- Shares propane among three needle valves and a pilot in a gas burner.
- Datum: the middle valve's upright axis, and the floor that the part stands on.
- Valves at x −60, 0 and 60, from above. Each has a spigot 15.94 mm across and 6 long, an O-ring 16 x 2 under its flange, and M4 screws at radius 17.5 mm, at 45° and 225°.
- Needles: body 9 mm. The shoulder stops 29.5 mm below the valve's flange; an O-ring 3 x 1.5 under it shuts in a 90° cone. The taper meters in a 3 mm bore.
- Outlets on the front: M10 x 1 with sealing washers, 15.5 mm up, below each valve.
- Pilot outlet on the front: M10 x 1 at x 4, 40.7 mm up.
- Gas comes from the left, 40.7 mm up, by an R1/4 coupling.
- Floor: 1.9 mm sheet. Four M5 screws come up through its 5.5 mm holes at x −80 and 30, 14 mm to the front and back of the valves' axes.
- Tight at 150 mbar. 500 a year.

All passages are straight, so a block of 6061 bar, sawn to 174 mm, needs only drills and cutters. A casting would need a pattern and could leak through its pores.

An 11.8 mm gallery runs the whole length, 16.5 mm below the top. It cuts through three valve chambers of 16 mm, between spigot and seat, so each valve is fed without cross-drilling. Both ends are tapped R1/4, one for the coupling and one for a plug.

Each chamber's flat floor, 29.5 mm down, stops the needle's shoulder. A 90° cone, 7.5 mm wide, leads from it into the 3 mm metering bore, which drops into the outlet. The outlets are 26 mm deep and so reach just past the valve's axis.

The bar is 44.45 x 57.15 mm: wide enough for the valve screws, and high enough for gallery, seat and outlet one above the other. A shallow counterbore holds each flange's O-ring. Four M5 threads underneath fix it to the floor.

The part in CadQuery (millimetres):

```python
"""Manifold. Gas enters the gallery at one end, and runs through the three valve chambers. Each seat leads down to an outlet in the front face.
The origin lies on the top face, 36 to the left of the middle valve's axis; the floor is at z = -57.15, and the front looks to -y.
Outer, Middle and Inner name the burner's rings: from the left, the valves serve Middle, Inner and Outer."""

import math
import cadquery as cq


def sin(angle):
    return math.sin(math.radians(angle))


def cos(angle):
    return math.cos(math.radians(angle))


def tan(angle):
    return math.tan(math.radians(angle))


SHEET = 1.9
PITCH = {2: 0.4, 3: 0.5, 4: 0.7, 5: 0.8, 6: 1, 8: 1.25, 16: 2}
DRILL_POINT = 118
RINGS = ("Outer", "Middle", "Inner")
SEAM_Z = {"Outer": 127, "Middle": 118, "Inner": 109}
SHELL_H = 18
FEED_PITCH, FEED_MIDDLE = 60, 36  # the valves' spacing, and the x of the one in the middle
FEED_X = {"Outer": FEED_MIDDLE + FEED_PITCH, "Middle": FEED_MIDDLE - FEED_PITCH, "Inner": FEED_MIDDLE}
PILOT_ANGLE, PILOT_SLOPE, PILOT_REST_R = 80, 6, 150
POST_AT = 222
POST_L = 40
FLOOR_Z = 19  # above the table, like SEAM_Z and LINE_Z; these heights only find the pilot outlet's x
FLOOR_TOP = FLOOR_Z + SHEET
MANIFOLD_W = 44.45
MANIFOLD_H = 57.15
MANIFOLD_FROM = -55
MANIFOLD_TO = 119
MANIFOLD_TOP = FLOOR_TOP + MANIFOLD_H
OUTLET_H, OUTLET_DEPTH, GALLERY_DOWN, GALLERY_D = 15.5, 26, 16.5, 11.8
LINE_Z = MANIFOLD_TOP - GALLERY_DOWN
CHAMBER_D, SEAT_DOWN, SEAT_D, SEAT_MOUTH_D, SEAL_D, SEAL_DEPTH = 16, 29.5, 3, 7.5, 21.5, 1.5
PORT_M, PORT_THREAD, PILOT_PORT_DEPTH = 10, 13, 18  # M10 x 1
PORT_WASHER = (13.5, 10.2, 1)
R_QUARTER = (13.157, 1.337)
PLUG_L, M4_THREAD, M4_DEPTH, M5_THREAD, M5_DEPTH = 9, 13.5, 16.5, 10, 13
MANIFOLD_SCREWS = [(x, y) for x in (-44, 66) for y in (-14, 14)]
BONNET_BOLT_R = 17.5
BONNET_BOLTS = (45, 225)


def at(place, x=0, y=0, z=0):
    return cq.Vector(*(place * cq.Location((x, y, z))).toTuple()[0])


PILOT = (
    cq.Location((0, 0, 0), (0, 0, 1), PILOT_ANGLE)
    * cq.Location((PILOT_REST_R, 0, SEAM_Z["Middle"] + SHELL_H + 0.05), (0, 1, 0), -PILOT_SLOPE)
    * cq.Location((-PILOT_REST_R, 0, 0))
)
POST_UNION = PILOT * cq.Location((POST_AT, 0, -POST_L - PORT_WASHER[2]), (1, 0, 0), 180)
LINE_KNEE = at(POST_UNION, z=(at(POST_UNION).z - LINE_Z) / cos(PILOT_SLOPE))
MANIFOLD_BOLTS = [(FEED_X[ring] + BONNET_BOLT_R * cos(a), BONNET_BOLT_R * sin(a)) for ring in RINGS for a in BONNET_BOLTS]
MANIFOLD_PORTS = [(FEED_X[ring], OUTLET_H - MANIFOLD_H, OUTLET_DEPTH) for ring in RINGS] + [(LINE_KNEE.x, -GALLERY_DOWN, PILOT_PORT_DEPTH)]  # x, z, depth


def point_length(d):
    return d / 2 / tan(DRILL_POINT / 2)


def drilled(d, depth, thread_d, thread_depth):
    """The room of a drilled and tapped hole under z = 0."""
    return (
        cq.Workplane("XZ")
        .polyline([
            (0, 0),
            (thread_d / 2, 0),
            (thread_d / 2, -thread_depth),
            (d / 2, -thread_depth),
            (d / 2, -depth),
            (0, -depth - point_length(d)),
        ])
        .close()
        .revolve(360, (0, 0, 0), (0, 1, 0))
    )


length = MANIFOLD_TO - MANIFOLD_FROM
valves = [(x, 0) for x in FEED_X.values()]
block = (
    cq.Workplane("XY")
    .box(length, MANIFOLD_W, MANIFOLD_H)
    .translate(((MANIFOLD_FROM + MANIFOLD_TO) / 2, 0, -MANIFOLD_H / 2))
    .pushPoints(valves)
    .cboreHole(CHAMBER_D, SEAL_D, SEAL_DEPTH, SEAT_DOWN)
    .copyWorkplane(cq.Workplane("XY", origin=(0, 0, -SEAT_DOWN)))
    .pushPoints(valves)
    .cskHole(SEAT_D, SEAT_MOUTH_D, 90, MANIFOLD_H - OUTLET_H - SEAT_DOWN)
)

bolt_hole = drilled(4 - PITCH[4], M4_DEPTH, 4, M4_THREAD)
for x, y in MANIFOLD_BOLTS:
    block = block.cut(bolt_hole.translate((x, y, 0)))

for x, z, depth in MANIFOLD_PORTS:
    port = drilled(PORT_M - 1, depth, PORT_M, PORT_THREAD).rotate((0, 0, 0), (1, 0, 0), 90)
    block = block.cut(port.translate((x, -MANIFOLD_W / 2, z)))

gallery = cq.Workplane("YZ", origin=(MANIFOLD_FROM, 0, -GALLERY_DOWN)).circle(GALLERY_D / 2).extrude(length)
block = block.cut(gallery)
for x, way in ((MANIFOLD_FROM, 1), (MANIFOLD_TO, -1)):
    plug = cq.Workplane("YZ", origin=(x, 0, -GALLERY_DOWN)).circle(R_QUARTER[0] / 2).extrude(way * (PLUG_L + 2))
    block = block.cut(plug)

screw_hole = drilled(5 - PITCH[5], M5_DEPTH, 5, M5_THREAD).rotate((0, 0, 0), (1, 0, 0), 180)
for x, y in MANIFOLD_SCREWS:
    block = block.cut(screw_hole.translate((x, y, -MANIFOLD_H)))

result = block
```
